Make the adapter between a robot's tool face and a fruit gripper. The tool face, our datum, has four M6 threads on a 50 mm circle, a recess 31.5 mm across and 3.5 mm deep, and a 6 mm dowel on the bolt circle, midway between two of the threads. A 4 mm camera bracket with a 31.8 mm hole is clamped between face and adapter, and needs centring too. The gripper's plastic housing, 78 mm outside with a 75.6 mm bore 1.2 mm deep at its mouth, seats 10 mm above the datum and takes three M3 screws evenly spaced on a 69 mm circle, one of them 90° clockwise from the dowel as seen from the gripper. Its motor, 21.5 mm across at the rear, reaches down the axis to the datum. Fingertips 97 mm out may be knocked with 100 N. 300 a year.

One spigot can centre two parts here. At 31.46 mm it passes through the camera bracket and reaches 3 mm into the tool face's recess, short of its floor, so the clamped faces seat first.

Above the bracket is a 78 mm flange, 6 mm thick with the step on its top. The four M6 screws are countersunk, because the housing closes over them. Their heads sink 3.5 mm and leave 2.5 mm underneath. A 100 N knock at 97 mm is 9.7 N m, which loads each screw of the outer pair with about 9.7 / 0.035 / 2 = 139 N, very little for an M6.

A 24 mm bore lets the motor's tail sit inside the adapter, which keeps the gripper short. A 75 mm step, 1.5 mm high, guides the housing on with 0.3 mm a side, as plastic needs.

It is all round, so I turn it from 6061 and then drill and tap it.

CAD program (CadQuery, mm):

```python
"""Gripper base."""

import cadquery as cq

CLEAR = {2: 2.4, 2.5: 2.9, 3: 3.4, 4: 4.5, 5: 5.5, 6: 6.6}
SLIP = 0.04  # the spigot is so much smaller than the tool face's recess
LEAD = 0.5  # lead-in chamfer
SUNK_HEAD = 2.24  # ISO 10642 head, in diameters

BARREL = 78
TOOL_PCD = 50
TOOL_RECESS = 31.5
TOOL_DOWEL = 6
BRACKET_THICK = 4
GRIPPER_BASE = 10
GRIPPER_PILOT = 75
GRIPPER_PCD = 69
GRIPPER_START = 30

# flange, pilot and spigot
base = (
    cq.Workplane("XY", origin=(0, 0, BRACKET_THICK))
    .circle(BARREL / 2)
    .extrude(GRIPPER_BASE - 1.5 - BRACKET_THICK)
    .faces("<Z").edges().chamfer(0.3)
    .faces(">Z").workplane()
    .circle(GRIPPER_PILOT / 2)
    .extrude(1.5)
    .faces("<Z").workplane()
    .circle((TOOL_RECESS - SLIP) / 2)
    .extrude(BRACKET_THICK + 3)
    .faces("<Z").edges().chamfer(LEAD)
)

# bore, with both edges of the top face chamfered
base = (
    base.faces(">Z").workplane()
    .hole(24)
    .faces(">Z").edges().chamfer(0.3)
)

# countersunk screws (heads 0.1 below the top), dowel and gripper screws
base = (
    base.faces(">Z").workplane(origin=(0, 0, GRIPPER_BASE))
    .polarArray(TOOL_PCD / 2, 45, 360, 4)
    .cskHole(CLEAR[6], SUNK_HEAD * 6 + 2 * 0.1, 90)
    .faces(">Z").workplane(origin=(0, 0, GRIPPER_BASE))
    .pushPoints([(TOOL_PCD / 2, 0)])
    .hole(TOOL_DOWEL + 0.02)
    .faces(">Z").workplane(origin=(0, 0, GRIPPER_BASE))
    .polarArray(GRIPPER_PCD / 2, GRIPPER_START, 360, 3)
    .hole(3)
)

result = base
```
